We need the rear enclosure of a servo motor. It covers a brake that sheds lining dust, and carries an optical encoder that must not get any. Datum: its seat on the motor's shield, z rearward, x right and y up from behind.

- Shield: bore 96, 6 deep; four M4 on a 115 circle at 45°; 4 mm dowel at (36.5, −46.5).
- Brake: 84 round, to z 17.2.
- Shaft: 12 mm in diameter behind the brake; a 12 × 19 × 3 seal is available.
- Encoder: 48 round, on a flat mount at z 24 with two M3 at (±33, 0); two screw heads at (0, ±18) stand 2.4 in front of the mount; everything ends at z 48.
- Lid: disc 94 × 3, four M3 on a 79 circle at 45°, to lie flush; its underside has a 6 mm seat round each screw for a 4 × 1 O-ring.
- Signal receptacle, pointing up: flange 40 square, M3 on a 32 square, body 26 round and 11 deep below it, gasket 1.5 thick. Its cable's plug is 19.2 wide.

It may reach z 75. IP65; 12,000 a year.

Dust decides the inside. A 3 mm wall at z 18 splits it into a brake chamber and an encoder room, and the shaft seal sits in that wall. The wall clears the brake by 0.8 mm, and two bosses 3 mm high lift the encoder's mount to z 24.

I die cast it in A380. A slide forms the hollow signal block in the same piece, which saves a joint to seal. The block is 43 mm square and flush with the rear face at z 52, and a 14 × 24 mm hole in its floor lets the cable's plug through. Four bare pads, 1.2 mm high, stop the receptacle's flange, so its 1.5 mm gasket is squeezed by a fifth.

The front spigot is 95.9 mm with an O-ring groove. It carries no bearing, so 0.1 mm of play is enough. Behind, the lid sits in a 94.4 mm recess over a groove 1.15 deep for a 1.5 mm O-ring. The lid's screws lie inside that ring, so each needs its own small O-ring, which seals on the flat top of the screw's boss.

The part in CadQuery (millimetres):

```python
"""Rear housing."""

import cadquery as cq
from math import cos, radians, sin, tan

FRAME = 130
REAR_L = 52
STOCK = 0.5  # on the machined faces of die castings
DRAFT_OUT = 1.5
DRAFT_IN = 3
DRAFT_LONG = 0.7
LEAD, CAST_R = 0.5, 0.6  # lead-in chamfer, inside corners of castings
PLAY = 0.1
PITCH = {2: 0.4, 3: 0.5, 4: 0.7, 5: 0.8, 6: 1.0}
CLEAR = {2: 2.2, 3: 3.4, 4: 4.5, 5: 5.5}
GROOVE_W = 2.6
GROOVE_DEPTH = 1.5
GROOVE_AT = 1.2
DOWEL_HOLE = 4.2
REAR_DOWEL_AT = (36.5, -46.5)
REAR_SPIGOT_D, REAR_SPIGOT_L = 96, 5
REAR_R, REAR_W, REAR_FINS, REAR_FIN_T, REAR_PAD = 50, 102, (19, 25.5, 32), 3.2, 25
REAR_FIN_END = 2  # radius at the fins' rear tips
REAR_ROOT = (84, 2 * REAR_FINS[-1])  # floor of the outermost grooves
LUG_T, LUG_ACROSS, REAR_PCD = 5, 126, 115
CHAMBER_R, ROOM_R, WALL_AT, WALL_T, WALL_HOLE_R = 44, 43.5, 18, 3, 7.5  # the brake's chamber, the encoder's room and the wall between them
DUST_SEAL, DUST_BOSS_R, DUST_BOSS_H = (12, 19, 3), 12.5, 2  # bore, outside, width; it keeps the linings' dust from the encoder
SIGNAL_CORE, SIGNAL_BOSS_R, SIGNAL_HOLE, SIGNAL_HOLE_AT = 33, 3.9, (14, 24), 3
LID_D = 94
LID_T = 3
LID_PCD = 79
LID_GROOVE = (44.5, 46.5, 1.15)
BLOCK = 43
BLOCK_R = 3
SIGNAL_TOP, SIGNAL_AT = 67.5, REAR_L - BLOCK / 2
SQUEEZE = 0.8
PLUG_PITCH = 32
SEAT_T = 1.5
PAD_D = 5.2
PLUG_SEAT = SEAT_T * SQUEEZE
MOUNT_WING = 33
MOUNT_BOSS_H = 3


def polar(r, angle):
    return r * cos(radians(angle)), r * sin(radians(angle))


def bolt_circle(d, count, start):
    return [polar(d / 2, start + 360 * k / count) for k in range(count)]


def pinwheel(x, y):
    return [(x, y), (-y, x), (-x, -y), (y, -x)]


REAR_HOLES = bolt_circle(REAR_PCD, 4, 45)
LID_HOLES = bolt_circle(LID_PCD, 4, 45)
PLUG_HOLES = pinwheel(PLUG_PITCH / 2, PLUG_PITCH / 2)
WING_HOLES = bolt_circle(2 * MOUNT_WING, 2, 0)


def rounded_rect(width, height, radius):
    return cq.Sketch().rect(width, height).vertices().fillet(radius)


def half_section(*points, radius=0):
    """A face to revolve about z; radius rounds the corners that lie between its two ends."""
    low, high = min(z for _, z in points), max(z for _, z in points)
    section = cq.Sketch().polygon([*points, points[0]])
    if radius:
        between = cq.selectors.BoxSelector((0.01, low + 0.01, -1), (FRAME, high - 0.01, 1))
        section = section.vertices(between).fillet(radius)
    return cq.Workplane("XZ").placeSketch(section)


def spigot(d, root, tip, play=PLAY):
    """Contour of a spigot with its O-ring groove, from the tip to the root."""
    r, way = (d - play) / 2, 1 if tip > root else -1
    near, far = root + way * GROOVE_AT, root + way * (GROOVE_AT + GROOVE_W)
    floor = d / 2 - GROOVE_DEPTH
    return [(r - LEAD, tip), (r, tip - way * LEAD), (r, far), (floor, far), (floor, near), (r, near), (r, root)]


def blind_hole(d, depth, thread=0):
    """Solid of a hole that goes down from z = 0 and ends in the drill's point; thread: its tapped length."""
    r = (d - PITCH[d]) / 2 if thread else d / 2
    mouth = [(d / 2, 0), (d / 2, -thread), (r, -thread)] if thread else [(r, 0)]
    return half_section((0, 0), *mouth, (r, -depth), (0, -depth - r / tan(radians(59)))).revolve().val()


def screw_pad():
    return cq.Solid.makeCone(PAD_D / 2, PAD_D / 2 - 0.1, PLUG_SEAT)


def on_top(height, along):
    """A plane on top of a piece on the axis: its x runs rearward, its z upward."""
    return cq.Plane(origin=(0, height, along), xDir=(0, 0, 1), normal=(0, 1, 0))


REAR_SPIGOT = spigot(REAR_SPIGOT_D, 0, -REAR_SPIGOT_L)
LID_SEAT = REAR_L - LID_T
LID_RECESS = [(LID_D / 2 + 0.2 + LEAD, REAR_L), (LID_D / 2 + 0.2, REAR_L - LEAD), (LID_D / 2 + 0.2, LID_SEAT)]
LID_THREAD, LID_DRILL = 8, 9.5
DUST_BOSS_END = WALL_AT + WALL_T + DUST_BOSS_H
DUST_SEAT = [(DUST_SEAL[1] / 2 + 0.3, WALL_AT), (DUST_SEAL[1] / 2, WALL_AT + LEAD), (DUST_SEAL[1] / 2, WALL_AT + DUST_SEAL[2] + LEAD),
             (WALL_HOLE_R, WALL_AT + DUST_SEAL[2] + LEAD), (WALL_HOLE_R, DUST_BOSS_END)]


def signal_room():
    """What the side core takes out of the signal block."""
    mouth = (
        cq.Sketch()
        .rect(SIGNAL_CORE, SIGNAL_CORE)
        .push(PLUG_HOLES)
        .circle(SIGNAL_BOSS_R, mode="s")
        .clean()
        .reset()
        .vertices()
        .fillet(2)
    )
    room = cq.Workplane(on_top(SIGNAL_TOP, SIGNAL_AT)).placeSketch(mouth).extrude(CHAMBER_R - 2 - SIGNAL_TOP, taper=1)
    room = room.cut(cq.Workplane("XY").circle(REAR_R - 2).extrude(REAR_L))
    passage = (  # the encoder's plug passes here
        cq.Workplane(on_top(REAR_R, SIGNAL_AT + SIGNAL_HOLE_AT))
        .placeSketch(rounded_rect(*SIGNAL_HOLE, 4))
        .extrude(-10, taper=DRAFT_IN)
    )
    return room.union(passage)


def fin_ends():
    """What is taken off the fins' rear tips to round them."""
    rounded = (
        cq.Workplane("XY")
        .box(REAR_W - 1, REAR_W - 1, REAR_L, centered=(True, True, False))
        .faces(">Z")
        .edges()
        .fillet(REAR_FIN_END)
    )
    return (
        cq.Workplane("XY", origin=(0, 0, REAR_L - REAR_FIN_END))
        .box(FRAME, FRAME, REAR_FIN_END, centered=(True, True, False))
        .cut(rounded)
    )


def rear_casting():
    rim, wall_back = REAR_SPIGOT_D / 2 + STOCK, WALL_AT + WALL_T
    bars = [(0, 0, REAR_W, REAR_PAD), (0, -REAR_W / 4, REAR_PAD, REAR_W / 2), (0, 0, *REAR_ROOT), (0, -REAR_ROOT[0] / 4, REAR_ROOT[1], REAR_ROOT[0] / 2)]
    for at in (side * fin for fin in REAR_FINS for side in (1, -1)):
        through = abs(at) == REAR_FINS[-1]  # on top the signal block takes the place of the inner fins
        bars += [(0, at, REAR_W, REAR_FIN_T), (at, 0 if through else -REAR_W / 4, REAR_FIN_T, REAR_W if through else REAR_W / 2)]
    casting = cq.Workplane("XY")
    for x, y, width, height in bars:
        casting = casting.union(
            cq.Workplane("XY", origin=(x, y, 0))
            .placeSketch(rounded_rect(width, height, 1.2))
            .extrude(REAR_L, taper=DRAFT_LONG)
        )
    casting = casting.cut(fin_ends())

    lugs = (
        cq.Sketch()
        .rect(REAR_W + 1, REAR_W + 1)
        .rect(LUG_ACROSS, LUG_ACROSS, angle=45, mode="i")
        .vertices()
        .fillet(3)
    )
    casting = casting.union(
        cq.Workplane("XY", origin=(0, 0, -STOCK)).placeSketch(lugs).extrude(LUG_T + STOCK, taper=DRAFT_IN)
    )
    casting = casting.union(cq.Workplane("XY").circle(REAR_R).extrude(REAR_L, taper=DRAFT_LONG))

    block = (
        cq.Workplane(on_top(CHAMBER_R, SIGNAL_AT))
        .placeSketch(rounded_rect(BLOCK, BLOCK, BLOCK_R))
        .extrude(SIGNAL_TOP - CHAMBER_R, taper=1)
        .faces(">Y")
        .edges()
        .fillet(1)
    )
    casting = casting.union(block)
    pad = screw_pad()
    casting = casting.union(
        cq.Workplane(on_top(SIGNAL_TOP, SIGNAL_AT)).pushPoints(PLUG_HOLES).eachpoint(lambda loc: pad.moved(loc), True)
    )

    casting = casting.union(
        half_section((0, 0), (rim + 0.25, 0), (rim, -REAR_SPIGOT_L), (0, -REAR_SPIGOT_L)).revolve()
    )
    recess, seat, hole = LID_D / 2 - STOCK, DUST_SEAL[1] / 2 - STOCK, WALL_HOLE_R - STOCK
    seat_floor = DUST_SEAT[2][1] - STOCK
    inside = half_section(
        (0, -REAR_SPIGOT_L), (CHAMBER_R, -REAR_SPIGOT_L), (CHAMBER_R - 0.9, WALL_AT), (seat + 0.15, WALL_AT), (seat - 0.15, seat_floor), (hole + 0.15, seat_floor),
        (hole - 0.1, DUST_BOSS_END), (DUST_BOSS_R, DUST_BOSS_END), (DUST_BOSS_R + 0.3, wall_back), (ROOM_R - 0.7, wall_back), (ROOM_R, LID_SEAT + STOCK),
        (recess, LID_SEAT + STOCK), (recess + 0.3, REAR_L), (0, REAR_L), radius=CAST_R,
    ).revolve()
    casting = casting.cut(inside)

    casting = casting.union(  # bosses for the lid's screws
        cq.Workplane("XY", origin=(0, 0, wall_back))
        .polarArray(LID_PCD / 2 + 2, 45, 360, 4)
        .slot2D(4 + 8, 8)
        .extrude(LID_SEAT + STOCK - wall_back, taper=DRAFT_OUT)
    )
    casting = casting.union(  # bosses for the encoder's spring mount
        cq.Workplane("XY", origin=(0, 0, wall_back))
        .pushPoints(WING_HOLES)
        .circle(4.5)
        .extrude(MOUNT_BOSS_H, taper=DRAFT_IN)
    )
    return casting.cut(signal_room())


housing = rear_casting()
housing = housing.cut(half_section(*REAR_SPIGOT, (FRAME, 0), (FRAME, -REAR_SPIGOT_L)).revolve())
housing = housing.cut(half_section((0, WALL_AT), *DUST_SEAT, (0, DUST_BOSS_END)).revolve())
housing = housing.cut(half_section((0, REAR_L), *LID_RECESS, (0, LID_SEAT)).revolve())
housing = housing.cut(
    cq.Workplane("XY", origin=(0, 0, LID_SEAT)).circle(LID_GROOVE[1]).circle(LID_GROOVE[0]).extrude(-LID_GROOVE[2])
)
screw_hole = blind_hole(3, LID_DRILL, LID_THREAD)
housing = housing.cut(
    cq.Workplane("XY", origin=(0, 0, LID_SEAT)).pushPoints(LID_HOLES).eachpoint(lambda loc: screw_hole.moved(loc), True)
)
housing = housing.cut(
    cq.Workplane("XY", origin=(0, 0, WALL_AT)).pushPoints(WING_HOLES).circle(3 / 2).extrude(WALL_T + MOUNT_BOSS_H)
)
housing = housing.cut(cq.Workplane("XY").pushPoints(REAR_HOLES).circle(CLEAR[4] / 2).extrude(LUG_T))
housing = housing.cut(cq.Workplane("XY").pushPoints([REAR_DOWEL_AT]).circle(DOWEL_HOLE / 2).extrude(LUG_T))
housing = housing.cut(
    cq.Workplane(on_top(SIGNAL_TOP + PLUG_SEAT, SIGNAL_AT))
    .pushPoints(PLUG_HOLES)
    .eachpoint(lambda loc: screw_hole.moved(loc), True)
)

result = housing
```
